- Holds the camera of a small racing quadcopter on top of its frame and shields the camera's sides in a tumble.
- Datum: centre of the flat plate it stands on, front toward −y.
- The camera weighs 10 g, is 19 mm wide and high, and ends 8 mm behind its pivots. One M2 x 6 screw a side holds it by friction. It must tilt from level to 50 degrees.
- Four M3 screws on a 32 mm square pass down through this part and the plate. Each is tightened to 1,330 N and must stay tight for years.
- The camera's lead drops through the plate between y = 4.75 and 10.25 mm. Cable ties pass through the plate at x = ±12, y = 7.5 mm and need room above it.
- Room: 35 mm above the plate. Propeller tips pass 31.5 mm from the centre, on the diagonals.
- 120 a year, with no money for tooling.

With no budget for a mould, the canopy is printed in PA12 powder, which is tough and needs no supports. That also allows hollow cheeks with 1.2 mm walls, emptied through a 5 mm hole in each arch.

The camera sets the main sizes. Its lower rear corner swings on a 12.4 mm radius, so the pivots sit 12.5 mm up. The cheeks stand 19.1 mm apart, and the side screws pull them onto the camera through 3 mm of solid wall. A 3 mm bridge at the rear joins the cheeks and starts at y = 10.5 mm, just behind the lead.

Nylon would creep under 1,330 N. Each 4.5 mm foot therefore has a 4.7 mm hole for a pressed-in metal sleeve 3 mm long, which takes the clamp load. The screw head sits above it in a 6.2 mm seat.

An arch under each cheek, 26 mm wide and 7.5 mm high, gives the ties room. It leaves only 0.35 mm of wall beside the sleeve hole's lead-in at the very bottom.

CAD program (CadQuery, mm):

```python
"""Canopy."""

import cadquery as cq

POST_PITCH = 32
CANOPY_W, CANOPY_H = 41, 23.5
CAMERA_GAP = 19.1  # 19 micro FPV camera; its two side screws draw the cheeks onto it
FOOT_T, FOOT_R = 4.5, 3.5
FLANK_R = 26
RIM_R = 1.2
RECESS_R = 3.3
ARCH_W, ARCH_H = 26, 7.5
BRIDGE_W, BRIDGE_T, BRIDGE_EDGE = 10, 3, 0.6
PIVOT_Y, PIVOT_Z = -4.5, 12.5  # a camera whose back and plug end within 8 of its pivots tilts 0 to 60 degrees; 9 gives 26, and 10 gives 21
PIVOT_BORE_D = 6
PIVOT_D, PIVOT_WALL = 2.6, 3  # for the camera's own M2 x 6 side screws and washers
CHEEK_WALL = 1.2  # the cheeks are hollow
POWDER_HOLE_D, POWDER_HOLE_Y = 5, 3  # in the crown of each arch
HEAD_SEAT_D = 6.2
SLEEVE_L = 3
SLEEVE_HOLE_D, SLEEVE_LEAD_IN = 4.7, 0.3
CORNERS = ((1, 1), (-1, 1), (-1, -1), (1, -1))
POST_XY = [(x * POST_PITCH / 2, y * POST_PITCH / 2) for x, y in CORNERS]


def arch_outline():
    return (
        cq.Workplane("YZ", origin=(CAMERA_GAP / 2, 0, 0))
        .moveTo(ARCH_W / 2, 0)
        .threePointArc((0, ARCH_H), (-ARCH_W / 2, 0))
        .close()
    )


def cheek_room():
    """The hollow in the +x cheek, one wall inside its faces and round the pivot's bore, and its powder hole."""
    half, inner = CANOPY_W / 2, CAMERA_GAP / 2
    room = (
        cq.Workplane("YZ", origin=(inner + CHEEK_WALL, 0, FOOT_T))
        .ellipse(half - CHEEK_WALL, CANOPY_H - FOOT_T - CHEEK_WALL)
        .extrude(half - inner)
    )
    between_recesses = cq.Workplane(origin=(0, 0, CHEEK_WALL)).box(
        2 * CANOPY_W, POST_PITCH - 2 * (RECESS_R + CHEEK_WALL), CANOPY_H, centered=(True, True, False)
    )
    pivot_boss = (
        cq.Workplane("YZ", origin=(0, PIVOT_Y, PIVOT_Z))
        .circle(PIVOT_BORE_D / 2 + CHEEK_WALL)
        .extrude(CANOPY_W)
    )
    flank = (
        cq.Workplane("XZ", origin=(half - FLANK_R, 0, FOOT_T))
        .circle(FLANK_R - CHEEK_WALL)
        .extrude(CANOPY_W, both=True)
    )
    powder_hole = (
        cq.Workplane(origin=((half + inner) / 2, POWDER_HOLE_Y, 0))
        .circle(POWDER_HOLE_D / 2)
        .extrude(ARCH_H + 2 * CHEEK_WALL)
    )
    return (
        room.intersect(between_recesses)
        .cut(arch_outline().offset2D(CHEEK_WALL).extrude(CANOPY_W))
        .cut(pivot_boss)
        .intersect(flank)
        .union(powder_hole)
    )


half, inner, rise = CANOPY_W / 2, CAMERA_GAP / 2, CANOPY_H - FOOT_T

# One cheek: an elliptical arch from the side, a curved flank from the front
flank = (
    cq.Workplane("XZ")
    .moveTo(0, 0)
    .lineTo(half, 0)
    .lineTo(half, FOOT_T)
    .tangentArcPoint((half - FLANK_R, FOOT_T + FLANK_R), relative=False)
    .close()
    .extrude(CANOPY_W, both=True)
)
canopy = (
    cq.Workplane("YZ", origin=(inner, 0, 0))
    .moveTo(-half, 0)
    .lineTo(half, 0)
    .lineTo(half, FOOT_T)
    .ellipseArc(half, rise, 0, 180)
    .close()
    .extrude(half - inner)
    .intersect(flank)
    .edges("|Z or (not %LINE)")
    .fillet(RIM_R)
)

# Recesses for the screw heads, and a foot under each
recess = 2 * (half - POST_PITCH / 2 + RECESS_R)
recesses = (
    cq.Workplane()
    .pushPoints([(half, half), (half, -half)])
    .rect(recess, recess)
    .extrude(CANOPY_H)
    .edges("|Z")
    .fillet(RECESS_R)
)
feet = (
    cq.Workplane()
    .rect(CANOPY_W, CANOPY_W)
    .extrude(FOOT_T)
    .edges("|Z")
    .fillet(FOOT_R)
    .intersect(recesses)
)
canopy = canopy.cut(recesses).union(feet)

# Half of the bridge between the rear feet
bridge = (
    cq.Workplane(origin=(0, half - BRIDGE_W, 0))
    .box(inner + RIM_R, BRIDGE_W, BRIDGE_T, centered=False)
    .edges("<Y and >Z")
    .fillet(BRIDGE_EDGE)
)
canopy = canopy.union(bridge)

# Arch under the cheek
canopy = canopy.cut(arch_outline().extrude(half)).cut(cheek_room())

# Camera pivot
canopy = (
    canopy.copyWorkplane(cq.Workplane("YZ", origin=(half, 0, 0)))
    .pushPoints([(PIVOT_Y, PIVOT_Z)])
    .cboreHole(PIVOT_D, PIVOT_BORE_D, half - inner - PIVOT_WALL)
)
canopy = canopy.mirror("YZ", union=True)

# Seats for the screw heads, and holes for the sleeves, which go in from below
canopy = (
    canopy.copyWorkplane(cq.Workplane("XY", origin=(0, 0, FOOT_T)))
    .pushPoints(POST_XY)
    .cboreHole(SLEEVE_HOLE_D, HEAD_SEAT_D, FOOT_T - SLEEVE_L)
)
canopy = (
    canopy.edges("<Z and %CIRCLE")
    .filter(lambda edge: abs(edge.radius() - SLEEVE_HOLE_D / 2) < 1e-3)
    .chamfer(SLEEVE_LEAD_IN)
)

result = canopy
```
